We need the base of a 680 g floor-mopping robot, 200,000 a year. Datum: floor and turret axis, +x forward, mm.
- Turret, 60 across, turns at the centre. The gearbox closes its well at z 33 (spigot radius 30.6), screwed at (0, 39), (-48, -37), (36, -29).
- Motor, 24 x 18, hangs at (-21.5, -37) down to z 6.
- Pad ring, bore radius 72.4, turns and floats between z 6.5 and 20.5. Its pinion, 18.4 across, stands at (12, -66).
- Support wheels, 16 across, at (-57, ±20) on a 2 mm axle.
- Tank, 50 x 54, at x -64, underside z 23.3.
- Cell, 18.6 x 68, along x at (-36, 58, 32).
- Board, underside z 35.4, screwed at (50, -18), (77, 26).
- Shell, inner radius 108, with screw towers ending at z 34, radius 88, at ±30 and ±150 degrees.
- Charge socket, 6.4 wide and 11.5 long, along x at the rear, mouth at x -107.7, underside z 27.
- Master switch, cut-out 13.5 x 8.5, at (23, 41), and lamp lens, 7.5 across, at (19, -48), both in the floor.
- Four retainers, screwed on from below: three at radius 64, at 0 and ±120 degrees, keep the pad ring on; one at (-48.5, 0) reaches under the support axle.

Splashes get in. Shell struts bring a foot's 200 N down beside the cell and on the board. The nose must not dive.

Nearly everything in the robot locates on this part, so I make it one ABS injection moulding with 1.8 mm walls. The floor has two levels: a tub at z 11 inside the pad ring, and a tray at 20.5 above it. The step between them is the 72 mm radius collar on which the ring runs, so no separate bearing is needed.

The turret well rises to the gearbox and keeps wheel spray out. The motor sits in a cup down to z 3.5, behind a kerb at 19.5. Two 8 mm drains let water out of the tub at a head of 4 mm, before it tops the kerb. Two hollow skids, 1 mm over the floor, catch the nose.

The tank stands on the wheel houses and two ribs. Posts are cored from below to keep walls even, and those by cell and board also take the foot's load. Forks in the underside locate the support axle, and a retainer screwed on below keeps it from dropping out. Most roots are rounded by 0.5 to 0.9 mm, and faces drafted, so it leaves the tool cleanly.

The model, in CadQuery:

```python
"""Chassis."""

import math
import cadquery as cq

DRAFT = 1
SLIGHT_DRAFT = 0.6  # ribs, bores and running faces
RIB, STOUT_RIB = 1.2, 1.4
END_PLAY = 0.3
RUN = 0.2  # play of a moulded bore on its pin or shaft
GRIP = 0.03
BLEND = 0.8  # on the corners of the large mouldings; where two walls meet, the outside has one wall more
ROOT = 0.5  # at the roots of ribs and bosses
SCREW_HEAD = 4.9
PILOT_D, PILOT_L, CLEAR_D, BOSS_D = 2.1, 7.2, 3, 5.6
SHELL_R, WALL = 110, 2
SKIRT_Z = 26.5
GROOVE_X = 11
GROOVE_L = 10
HOUSING_SCREW_R, HOUSING_SCREW_ANGLES, TOWER_Z = 88, (30, 150, 210, 330), 34
NOZZLE_X = -64
TANK_L = 50
TANK_W = 54
TANK_Z = 23.3
AWG24 = 1.3
WIRE_GRIP = 0.1
CHASSIS_T, TUB_Z, TRAY_Z, LIP_Z = 1.8, 11, 20.5, 29
FLOORS = TUB_FLOOR_Z, TRAY_FLOOR_Z = TUB_Z + CHASSIS_T, TRAY_Z + CHASSIS_T
COLLAR_R, COLLAR_Z, TRAY_R, LIP_R, BILGE_Z = 72, 6.5, 103, SHELL_R - WALL - 0.7, 25
TURRET_WELL_R = 30.8
SPIGOT_H = 2
TRAY_RIB_ANGLES = (0, 55, 80, 235, 258, 302)
CUP_L, CUP_W, CUP_CORNER, CUP_T, CUP_Z, KERB_Z = 32, 19, 4, 1.6, 3.5, 19.5
SUPPORT_X, SUPPORT_Y, SUPPORT_D, SUPPORT_W, SUPPORT_AXLE_L = -57, 20, 16, 5, 52
SKID_AT, SKID_D, SKID_Z = (45, 42), 10, 1  # two skids catch the nose at a wall or under the button
TANK_REST, SIDE_FENCE_X, END_FENCE_Y, FENCE_Z = (-80, 16), -74, 12, 32.3
DRAINS, DRAIN_D = [(-64, 0), (42, 0)], 8  # they run at a head of 4 mm, under the motor's kerb
TANK_PLAY, CRADLE_PLAY = 0.4, 0.3  # the tank centres itself on the wick holder
CELL_AT, CELL_D, CELL_L, CELL_RIB_X = (-36, 58, 32), 18.6, 68, 22  # 18650 with its protection board
CELL_POST_Y = 13.5
SOCKET_Z = 27
CLIP_R, CLIP_ANGLES, LEAD_Z = 99, (70, 110, 160), 27.5  # the charge lead runs round the left side
ROCKER_AT = (23, 41)
LENS_D = 7.5
LENS_Z = 14
BOARD_T = 1.6
BOARD_Z = 35.4
BOARD_SCREWS, BOARD_PEGS, PEG_D = [(50, -18), (77, 26)], [(49.5, 19.5), (77, -26)], 2.6
BOARD_TOP = BOARD_Z + BOARD_T
RETAINER_R = 64
RETAINER_PEG = 6
RETAINER_COUNT = 3
RETAINER_KNEE, RETAINER_REACH = COLLAR_R - CHASSIS_T - 0.7 - RETAINER_R, COLLAR_R + 3.5 - RETAINER_R
PIN_D = 2
MODULE = 0.5
RING_MODULE = 1.25
SHIFT = 0.35
MOTOR_TEETH, FIRST_TEETH, SECOND_TEETH, PINION_TEETH = 10, 40, 42, 12
TAKE_OFF_TEETH, RING_PINION_TEETH, RING_TEETH = 104, 12, 120  # a faster pad would spin the body on its support wheels
RING_RELIEF = 0.25  # the pinion stands this far out of the ring: a bump meets the collar, and leaves the teeth 0.15 of backlash
GEARBOX_TURN = -30  # it is swung round the turret toward the rear, where its weight loads the support wheels
CASE_Z = 33
CASE_EARS = [(-20, 34), (-23, -56), (46, -7)]
LENS_AT = (40, -32)
MOTOR_Y, MOTOR_Z = -43, 40.5
MOTOR_L = 30.8
SOCKET_W = 6.4
SOCKET_L = 11.5
SOCKET_TABS = (5.8, 10.8)
ROCKER_L = 13.5
ROCKER_W = 8.5


def polar(radius, angle):
    return radius * math.cos(math.radians(angle)), radius * math.sin(math.radians(angle))


def both_sides(x, y):
    return [(x, y), (x, -y)]


def swung(x, y):
    """A place of the gearbox, in the robot's axes."""
    return polar(math.hypot(x, y), math.degrees(math.atan2(y, x)) + GEARBOX_TURN)


def bearing_of(start, end):
    return math.degrees(math.atan2(end[1] - start[1], end[0] - start[0]))


def centres(teeth, other):
    return MODULE * (teeth + other) / 2


def placed_between(radius, gear, distance):
    """The axis that lies at radius from the turret's axis and at distance from a gear."""
    reach = math.hypot(*gear)
    turn = math.degrees(math.acos((radius**2 + reach**2 - distance**2) / (2 * radius * reach)))
    return polar(radius, bearing_of((0, 0), gear) + turn)


def lean(height, draft=DRAFT):
    return height * math.tan(math.radians(draft))


def spot(x, y, angle=0):
    """A place in plan, turned about z."""
    return cq.Location(cq.Vector(x, y, 0), cq.Vector(0, 0, 1), angle)


FIRST_AT = (0, MOTOR_Y + centres(MOTOR_TEETH, FIRST_TEETH))
SECOND_AT = (centres(PINION_TEETH, SECOND_TEETH), FIRST_AT[1])
TAKE_OFF_AT = placed_between(RING_MODULE * (RING_TEETH - RING_PINION_TEETH) / 2 - RING_RELIEF, SECOND_AT, centres(SECOND_TEETH, TAKE_OFF_TEETH))
GEARBOX = spot(0, 0, GEARBOX_TURN)
HOUSING_SCREWS = [polar(HOUSING_SCREW_R, angle) for angle in HOUSING_SCREW_ANGLES]
AXLE_RETAINER = (SUPPORT_X + (RETAINER_KNEE + RETAINER_REACH) / 2, 0), 180  # one more retainer keeps the support axle in its forks
RETAINER_SEATS = [(polar(RETAINER_R, angle), angle) for angle in range(0, 360, 360 // RETAINER_COUNT)] + [AXLE_RETAINER]
CELL_RIBS = [(CELL_AT[0] + side * CELL_RIB_X, CELL_AT[1]) for side in (1, -1)]
CELL_POSTS = [(CELL_AT[0], CELL_AT[1] + side * CELL_POST_Y) for side in (1, -1)]
SUPPORTS, SKIDS = both_sides(SUPPORT_X, SUPPORT_Y), both_sides(*SKID_AT)
SOCKET_X = WALL + 0.3 - SHELL_R


def at(tool, *places):
    """Copies of a feature at these places, each an (x, y) or a location."""
    locations = [place if isinstance(place, cq.Location) else spot(*place) for place in places]
    return cq.Workplane(obj=cq.Compound.makeCompound([solid.moved(location) for location in locations for solid in tool.solids().vals()]))


def level(some_edges, *heights):
    """Those of the edges that lie flat at one of these heights."""
    return [edge for edge in some_edges if any(all(abs(edge.positionAt(t).z - z) < 0.001 for t in (0, 0.5, 1)) for z in heights)]


def blend_root(before, after, *floors, radius=ROOT):
    """Rounds the corner where the last feature meets a floor at one of these heights."""
    old = level(before.edges().vals(), *floors)
    corner = [edge for edge in level(after.edges().vals(), *floors) if not any(edge.isSame(other) for other in old)]
    return after.newObject(corner).fillet(radius).clean()


def add_blended(body, feature, *floors, radius=ROOT):
    """Adds a feature that flares into its floors."""
    return blend_root(body, body.union(feature), *floors, radius=radius)


def turned(points):
    """A section of (radius, z) points, revolved about z; a third number rounds that corner."""
    corners = [point[:2] for point in points]
    section = cq.Sketch().polygon([*corners, corners[0]])
    for radius, z, blend in (point for point in points if len(point) == 3):
        section = section.reset().vertices(cq.selectors.NearestToPointSelector((radius, z, 0))).fillet(blend)
    return cq.Workplane("XZ").placeSketch(section.reset()).revolve(360, (0, 0, 0), (0, 1, 0))


def pillar(d, root, end, draft=DRAFT, blend=0.0):
    """A round boss or hole, d across at its root and drafted toward its end; blend rounds that end."""
    tip = d / 2 - lean(abs(end - root), draft)
    return turned([(0, root), (d / 2, root), (tip, end, blend) if blend else (tip, end), (0, end)])


def oblong(length, width, radius=0):
    outline = cq.Sketch().rect(length, width)
    return outline.vertices().fillet(radius).reset() if radius else outline


def prism(outline, root, end, draft=DRAFT, blend=0.0):
    """An outline extruded from its root, drafted toward its end; blend rounds that end."""
    up = end > root
    plane = cq.Plane(origin=(0, 0, root), xDir=(1, 0, 0), normal=(0, 0, 1 if up else -1))
    body = cq.Workplane(plane).placeSketch(outline).extrude(abs(end - root), taper=draft)
    return body.edges(">Z" if up else "<Z").fillet(blend) if blend else body


def web(points, thickness):
    """A section of (y, z) points, extruded both ways along x."""
    return cq.Workplane("YZ").polyline(points).close().extrude(thickness / 2, both=True)


def boss(d, floor, end, draft=DRAFT, root=ROOT):
    """A round boss that flares into its floor with the radius root."""
    radius, sunk = d / 2, floor - 0.1
    return turned([(0, sunk), (radius + root + 0.1, sunk), (radius + root + 0.1, floor), (radius, floor, root), (radius - lean(end - floor, draft), end), (0, end)])


def rib(length, width, root, end):
    return prism(oblong(length, width), root, end, SLIGHT_DRAFT)


def pilot(mouth, way):
    """A blind hole with a lead-in for a thread-forming screw; way is 1 upward, -1 downward."""
    floor, radius = mouth + way * PILOT_L, PILOT_D / 2
    return turned([(0, mouth), (radius + 0.3, mouth), (radius, mouth + way * 0.3), (radius, floor), (0, floor)])


def bore(d, bottom, top, lead=0.3):
    """A through hole with a lead-in at each mouth."""
    return turned([(0, bottom), (d / 2 + lead, bottom), (d / 2, bottom + lead), (d / 2, top - lead), (d / 2 + lead, top), (0, top)])


def wire_clip(body, root, end, d, places):
    """A forked rib that grips two wires along x, one on the other."""
    half, floor = (d - WIRE_GRIP) / 2, end - 3.4 * d
    fork = web([(-half, floor), (half, floor), (half + 0.03, end - 0.6), (half + 0.6, end), (-half - 0.6, end), (-half - 0.03, end - 0.6)], 3)
    return body.union(at(rib(STOUT_RIB, d + 4, root, end), *places)).cut(at(fork, *places))


def hollow_post(body, top, places):
    """A post for a screw or peg, cored from the underside."""
    post = pillar(BOSS_D + 2 * lean(top - TUB_Z, 1.5), TUB_Z, top, 1.5)
    body = add_blended(body, at(post, *places), *FLOORS, radius=BLEND)
    return body.cut(at(pillar(3.6, TUB_Z, top - PILOT_L - 1.6), *places))


def peg_post(body, top, places):
    """A post that takes no screw, cored up to its cap."""
    return hollow_post(body, top, places).cut(at(pillar(3.1, top - PILOT_L - 2, top - CHASSIS_T), *places))


def retainer_seat(body, places):
    """A pilot for a retainer's screw and a hole for its peg, in the underside."""
    peg_hole = pillar(PEG_D + RUN, TUB_FLOOR_Z, TUB_Z, -SLIGHT_DRAFT).translate((-RETAINER_PEG, 0, 0))
    body = body.union(at(boss(BOSS_D, TUB_FLOOR_Z, TUB_Z + PILOT_L + 1.4), *places))
    return body.cut(at(pilot(TUB_Z, 1), *places)).cut(at(peg_hole, *places))


def cup_outline(more, width=CUP_W):
    """The inside of the motor's cup, at the tub's floor."""
    return oblong(CUP_L + 2 * more, width + 2 * more, CUP_CORNER + more)


cell_x, cell_y, cell_z = CELL_AT
axle, cheek, cradle = SUPPORT_D / 2, SUPPORT_W / 2 + 0.4, SOCKET_X + sum(SOCKET_TABS) / 2
inside, outside, flare = CHASSIS_T / 2, 1.5 * CHASSIS_T, lean(KERB_Z - TUB_FLOOR_Z)

chassis = turned([
    (0, TUB_Z), (COLLAR_R - 1.6, TUB_Z, inside), (COLLAR_R - 1.5, COLLAR_Z), (COLLAR_R + 2, COLLAR_Z),
    (COLLAR_R + 2, TRAY_Z - 1), (TRAY_R + 1, TRAY_Z - 1), (TRAY_R + 1, TRAY_Z),
    (LIP_R, BILGE_Z), (LIP_R - lean(LIP_Z - BILGE_Z), LIP_Z),
    (LIP_R - CHASSIS_T + lean(LIP_Z - BILGE_Z), LIP_Z), (LIP_R - CHASSIS_T, BILGE_Z + 0.7, BLEND), (TRAY_R - 0.8, TRAY_FLOOR_Z, BLEND),
    (COLLAR_R - CHASSIS_T + lean(TRAY_Z - TUB_Z), TRAY_FLOOR_Z, outside), (COLLAR_R - CHASSIS_T, TUB_FLOOR_Z, BLEND), (0, TUB_FLOOR_Z),
])

# a kerb from the turret well round the motor keeps spills out of its cup
kerb = GEARBOX * spot(0, MOTOR_Y + CUP_W / 2)
chassis = add_blended(chassis, at(prism(cup_outline(CUP_T, width=2 * CUP_W), TUB_FLOOR_Z, KERB_Z), kerb), TUB_FLOOR_Z, radius=BLEND)
chassis = chassis.cut(at(prism(cup_outline(flare, width=2 * CUP_W), KERB_Z, TUB_FLOOR_Z), kerb))
chassis = chassis.union(boss(2 * (TURRET_WELL_R + CHASSIS_T + lean(CASE_Z - TUB_FLOOR_Z)), TUB_FLOOR_Z, CASE_Z, root=inside))

tray_ribs = [spot(*polar((COLLAR_R + TRAY_R) / 2 + 2.5, angle), angle) for angle in TRAY_RIB_ANGLES]
chassis = add_blended(chassis, at(rib(TRAY_R - COLLAR_R, RIB, TRAY_Z + 1.5, BILGE_Z), *tray_ribs), TRAY_FLOOR_Z)

chassis = (
    chassis
    .union(at(boss(SCREW_HEAD + 1.5 + 2 * CHASSIS_T, TRAY_FLOOR_Z, TOWER_Z, root=inside), *HOUSING_SCREWS))
    .cut(at(pillar(SCREW_HEAD + 1.5, TRAY_Z - 1, TOWER_Z - CHASSIS_T, blend=ROOT), *HOUSING_SCREWS))
    .cut(at(pillar(CLEAR_D, TOWER_Z - CHASSIS_T, TOWER_Z, 0), *HOUSING_SCREWS))
)

ears = [GEARBOX * spot(*ear) for ear in CASE_EARS]
chassis = hollow_post(chassis, CASE_Z, ears).cut(at(pilot(CASE_Z, -1), *ears))
chassis = hollow_post(chassis, BOARD_Z, BOARD_SCREWS).cut(at(pilot(BOARD_Z, -1), *BOARD_SCREWS))
chassis = peg_post(chassis, BOARD_Z, BOARD_PEGS).union(at(pillar(PEG_D, BOARD_Z, BOARD_TOP + 1, 2), *BOARD_PEGS))
chassis = peg_post(chassis, TOWER_Z, CELL_POSTS)
chassis = retainer_seat(chassis, [spot(*place, angle) for place, angle in RETAINER_SEATS])

# skids: hollow, and drained
skid = turned([(0, SKID_Z), (SKID_D / 2, SKID_Z, 3), (SKID_D / 2 + 0.5, TUB_Z), (0, TUB_Z)])
hollow = turned([(0, SKID_Z + CUP_T), (SKID_D / 2 - CUP_T, SKID_Z + CUP_T, 1.5), (SKID_D / 2 + 0.5 - CUP_T, TUB_FLOOR_Z), (0, TUB_FLOOR_Z)])
chassis = add_blended(chassis, at(skid, *SKIDS), TUB_Z, radius=BLEND)
chassis = blend_root(chassis, chassis.cut(at(hollow, *SKIDS)), TUB_FLOOR_Z, radius=BLEND + CUP_T)
chassis = chassis.cut(at(pillar(2.5, SKID_Z, SKID_Z + CUP_T, 0), *SKIDS))

# wheel houses; the tank stands on them
house_l, house_w, foot = SUPPORT_D + 2.4 + 2 * CHASSIS_T, 2 * cheek + 0.6 + 2 * CHASSIS_T, inside + 0.1
house = add_blended(
    prism(oblong(house_l + 2 * foot, house_w + 2 * foot, 3 + foot), TUB_FLOOR_Z, TUB_FLOOR_Z - 0.3, 0),
    prism(oblong(house_l, house_w, 3), TUB_FLOOR_Z, TANK_Z, blend=outside),
    TUB_FLOOR_Z, radius=inside,
)
wheel_room = prism(oblong(SUPPORT_D + 2.4, 2 * (cheek + 0.3 + lean(inside)), 1.2), TUB_Z - inside, TANK_Z - CHASSIS_T, blend=inside)
chassis = chassis.union(at(house, *SUPPORTS)).cut(at(wheel_room, *SUPPORTS))
chassis = add_blended(chassis, at(rib(10, RIB, TRAY_FLOOR_Z, TANK_Z), *both_sides(*TANK_REST)), *FLOORS)

# fences round the tank
side_fences = both_sides(SIDE_FENCE_X, TANK_W / 2 + 2 + TANK_PLAY)
end_fences = [place for end in (1, -1) for place in both_sides(NOZZLE_X + end * (TANK_L / 2 + 1.5 + TANK_PLAY), END_FENCE_Y)]
chassis = add_blended(chassis, at(rib(STOUT_RIB, 4.2, TRAY_FLOOR_Z, FENCE_Z), *side_fences), *FLOORS)
chassis = add_blended(chassis, at(rib(3.2, 1.6, TUB_FLOOR_Z, FENCE_Z), *end_fences), *FLOORS)

# cradle for the 18650 cell
for place, floor in zip(CELL_RIBS, FLOORS):
    chassis = add_blended(chassis, at(rib(1.6, CELL_D + 5, floor - 0.5, cell_z - 1), place), floor)
chassis = chassis.cut(cq.Workplane().cylinder(CELL_L, CELL_D / 2).rotate((0, 0, 0), (0, 1, 0), 90).translate(CELL_AT))
cell_stops = [(cell_x + side * (CELL_L / 2 + CRADLE_PLAY + 4.5), cell_y - inward) for side in (1, -1) for inward in (1, 5)]
chassis = add_blended(chassis, at(rib(9, 1.6, TUB_FLOOR_Z, cell_z - 1), *cell_stops), *FLOORS)

# cradle for the charge socket
chassis = chassis.union(at(rib(STOUT_RIB, 2.4, TRAY_FLOOR_Z, SOCKET_Z + 4), *both_sides(cradle, SOCKET_W / 2 + STOUT_RIB)))
chassis = chassis.union(at(rib(RIB, SOCKET_W + 1, TRAY_FLOOR_Z, SOCKET_Z), (cradle, 0)))
plug_stops = both_sides(SOCKET_X + SOCKET_L + 3.1, 1.8)  # take the push of the plug
chassis = add_blended(chassis, at(rib(6, STOUT_RIB, TRAY_FLOOR_Z, SOCKET_Z + 5), *plug_stops), *FLOORS)
chassis = chassis.cut(at(prism(oblong(4, SOCKET_W + 0.4), LIP_Z, SOCKET_Z, 0), (-LIP_R + 1, 0)))

# room for the shell's grooves
chassis = chassis.cut(at(prism(oblong(GROOVE_L + 8, 12), LIP_Z, SKIRT_Z - 0.3, 0), *both_sides(GROOVE_X + GROOVE_L / 2, LIP_R)))

chassis = wire_clip(chassis, TRAY_FLOOR_Z, LEAD_Z + 3, AWG24, [spot(*polar(CLIP_R, angle), angle + 90) for angle in CLIP_ANGLES])

chassis = (
    chassis
    .union(at(boss(LENS_D + 2 * CHASSIS_T, TUB_FLOOR_Z, LENS_Z), swung(*LENS_AT)))
    .cut(at(bore(LENS_D - 2 * GRIP, TUB_Z, LENS_Z), swung(*LENS_AT)))
    .cut(at(prism(oblong(ROCKER_L + 0.2, ROCKER_W), TUB_Z, TUB_FLOOR_Z, 0), ROCKER_AT))
    .cut(at(pillar(DRAIN_D, TUB_Z, TUB_FLOOR_Z, 0), *DRAINS))
)

# the carrier's collar, and the tray's underside
chassis = chassis.cut(turned([
    (COLLAR_R - 0.3, COLLAR_Z), (COLLAR_R, COLLAR_Z + 0.3), (COLLAR_R + lean(TRAY_Z - COLLAR_Z, SLIGHT_DRAFT), TRAY_Z, inside),
    (TRAY_R, TRAY_Z), (LIP_R, BILGE_Z), (SHELL_R, BILGE_Z), (SHELL_R, COLLAR_Z),
]))

seat = CASE_Z - SPIGOT_H - 0.5  # the well's mouth takes the gearbox's spigot
chassis = chassis.cut(turned([
    (0, TUB_Z), (TURRET_WELL_R + lean(seat - TUB_Z), TUB_Z), (TURRET_WELL_R, seat), (TURRET_WELL_R, CASE_Z - 0.4), (TURRET_WELL_R + 0.4, CASE_Z),
    (0, CASE_Z),
]))

# window for the ring pinion
window = pillar(RING_MODULE * (RING_PINION_TEETH + 2 + 2 * SHIFT) + 2.2, TRAY_FLOOR_Z, TUB_FLOOR_Z)
chassis = chassis.cut(at(window, swung(*TAKE_OFF_AT)))

# motor cup, with two ledges under the end cap
motor = GEARBOX * spot(0, MOTOR_Y)
ledges = [motor * spot(*place) for place in both_sides(0, CUP_W / 2 - 2)]
cup = prism(cup_outline(CUP_T), TUB_Z, CUP_Z, blend=BLEND + CUP_T)
chassis = add_blended(chassis, at(cup, motor), TUB_Z, radius=BLEND - 0.1)  # it ends short of the turret well
chassis = (
    chassis
    .cut(at(prism(cup_outline(flare), KERB_Z, CUP_Z + CUP_T, blend=BLEND), motor))
    .union(at(rib(RIB, 4.4, CUP_Z + CUP_T, MOTOR_Z - MOTOR_L - CRADLE_PLAY), *ledges))
    .cut(at(pillar(5, CUP_Z, CUP_Z + CUP_T, 0), motor))  # drain, midway between the motor's tabs
)

# forks for the support axle
slot = (PIN_D + RUN) / 2
forks = [spot(x, y + side * (cheek + 1.2), 90) for x, y in SUPPORTS for side in (1, -1)]
axle_slot = web([(-slot, axle + PIN_D / 2), (-slot, axle - 1), (-slot - 0.4, axle - 1.5), (slot + 0.4, axle - 1.5), (slot, axle - 1), (slot, axle + PIN_D / 2)], 2)
chassis = chassis.union(at(rib(1.8, PIN_D + 3.6, TUB_Z, axle - 1.5), *forks)).cut(at(axle_slot, *forks))

# and a stop beyond each end
chassis = chassis.union(at(rib(3, RIB, TUB_Z, axle - 1.5), *both_sides(SUPPORT_X, SUPPORT_AXLE_L / 2 + END_PLAY + RIB / 2)))

result = chassis
```
